Four half diagonals brace the lower frame of a folding truss block, and this piece joins them at the centre; ten are needed a year for indoor use. The tubes are 12.7 mm in diameter, with axes 9 mm above the frame's underside and at 26.9° either side of its length, all aimed at the centre. Each ends 30 mm from the centre and has a level 2.1 mm cross hole, 3 mm from its end, for a 2 × 16 mm pin. During assembly each tube must first lie 16 mm nearer the centre, then slide out into its corner. Each tube pushes or pulls with up to 65 N, and nothing may hang below the underside.

At ten a year I print the cross flat in PETG and size its four sockets in a jig. The bore is 12.9 mm, which leaves 0.1 mm all round for epoxy.

The arms reach 45 mm from the centre, so each tube finally sits 15 mm deep. The bond has about 570 mm² after the window, and 65 N gives only 0.11 MPa. The sockets run 31 mm deep to let the tubes start 16 mm further in. At their floors about 1.1 mm of plastic remains between neighbours, so they can't go much deeper.

A side window, 12 mm behind each mouth, admits the cross pin. The pin stands in a recess 7.6 mm beyond the tube's axis and ends 0.6 mm below the face of the 18 mm square arm, where it is potted. A bevelled collar at each mouth prints without support.

The part in build123d (millimetres):

```python
"""Cross hub."""

import math
from build123d import *

LENGTH = 435  # of the frame, over the end faces of its corner pieces, the nodes
WIDTH = 221
ARM = 18  # square section of the arms of nodes and hubs
SHORT_ARM = 45
DIAGONAL_ARM = 68
CORNER_RADIUS = 0.6
EDGE = 0.4
FLOOR_GAP = 0.5  # under what goes into a blind hole
DIAGONAL_ANGLE = math.degrees(math.atan2(WIDTH, LENGTH))  # the diagonals aim at the outer corners
WINDOW = (3.2, 4.5)  # along and across the tube
WINDOW_DEPTH = 12  # from the socket's mouth
TUBE_TAIL = 3  # behind the window's middle
TUBE_DEPTH = WINDOW_DEPTH + TUBE_TAIL
SHORT_TUBE = WIDTH - 2 * (SHORT_ARM - TUBE_DEPTH)  # also the lower half diagonals
HUB_TUBE_DEPTH = 40  # only for a hub with a disc; not used here
NODE_MOUTH = math.hypot(LENGTH, WIDTH) / 2 - DIAGONAL_ARM
CROSS_HUB_ARM = NODE_MOUTH - SHORT_TUBE + 2 * TUBE_DEPTH
SOCKET_D = 12.9  # a bond line of 0.1
COLLAR_D = 15.5
COLLAR_PROUD = 0.5
COLLAR_SEAM = (0.5, 0.3)  # the line round the collar: width, depth
DIAGONAL_SLIDE = TUBE_DEPTH + COLLAR_PROUD + FLOOR_GAP  # a half diagonal goes so much deeper into its hub, slides out from there into its node, and is wiped clean
WINDOW_FLOOR = 7.6  # beyond the tube's axis, where the pin stands
DRILL_POINT = 1 / math.tan(math.radians(118 / 2))  # depth of a drill's cone, for each millimetre of radius
DISC_D = 148
HUB_DISC = 6
BOLT_CIRCLE = 128
BOLTS = 8
BOLT_HOLE = 5.5  # M5 clearance
ON_FLOOR = (Align.CENTER, Align.CENTER, Align.MIN)


def heading(angle):
    return Vector(math.cos(math.radians(angle)), math.sin(math.radians(angle)), 0)


def hub_socket(arm, sx, sy, window_on_top):
    along = Vector(sx * heading(DIAGONAL_ANGLE).X, sy * heading(DIAGONAL_ANGLE).Y, 0)
    window = (0, 0, 1) if window_on_top else (sx * abs(along.Y), -sy * abs(along.X), 0)
    return Plane(along * arm + Vector(0, 0, ARM / 2), window, along).location


CORNERS = [(-1, -1), (1, -1), (1, 1), (-1, 1)]  # near left, near right, far right, far left


def collar():
    """z = 0 is the arm's end face. The edge is bevelled, so that it prints without support."""
    with BuildPart() as boss:
        Cone(COLLAR_D / 2, COLLAR_D / 2 - COLLAR_PROUD, COLLAR_PROUD, align=ON_FLOOR)
    return boss.part


def socket_room(depth, window_depth):
    """What a tube's socket, the seam round its collar and its window take out of an arm."""
    bore, rim = SOCKET_D / 2, COLLAR_D / 2
    with BuildPart() as room:
        with BuildSketch(Plane.XZ.rotated((0, 0, 90))):
            Polygon((0, COLLAR_PROUD), (0, -depth - bore * DRILL_POINT), (bore, -depth), (bore, COLLAR_PROUD - EDGE), (bore + EDGE, COLLAR_PROUD), align=None)
            Polygon((rim, 0), (rim + COLLAR_SEAM[0] / 2, -COLLAR_SEAM[1]), (rim + COLLAR_SEAM[0], 0), align=None)
        revolve(axis=Axis.Z)
        with Locations((-WINDOW_FLOOR, 0, -window_depth)):
            Box(WINDOW_FLOOR + ARM / 2 + 1, WINDOW[1], WINDOW[0], align=(Align.MIN, Align.CENTER, Align.CENTER))
    return room.part


arm = CROSS_HUB_ARM
with_disc = False

room, ring = socket_room((HUB_TUBE_DEPTH if with_disc else TUBE_DEPTH) + DIAGONAL_SLIDE, WINDOW_DEPTH), collar()
with BuildPart() as hub:
    with BuildSketch() as cross:
        Rectangle(2 * arm, ARM, rotation=DIAGONAL_ANGLE)
        Rectangle(2 * arm, ARM, rotation=-DIAGONAL_ANGLE)
        fillet(cross.vertices(), CORNER_RADIUS)
    extrude(amount=ARM)
    if with_disc:
        Cylinder(DISC_D / 2, HUB_DISC, align=ON_FLOOR)
    levels = hub.edges().group_by(Axis.Z)
    chamfer(levels[0] + levels[-1], EDGE)
    if with_disc:
        with PolarLocations(BOLT_CIRCLE / 2, BOLTS):
            Hole(BOLT_HOLE / 2)
    with Locations(*[hub_socket(arm, sx, sy, with_disc) for sx, sy in CORNERS]):
        add(ring)
        add(room, mode=Mode.SUBTRACT)

result = hub.part
```
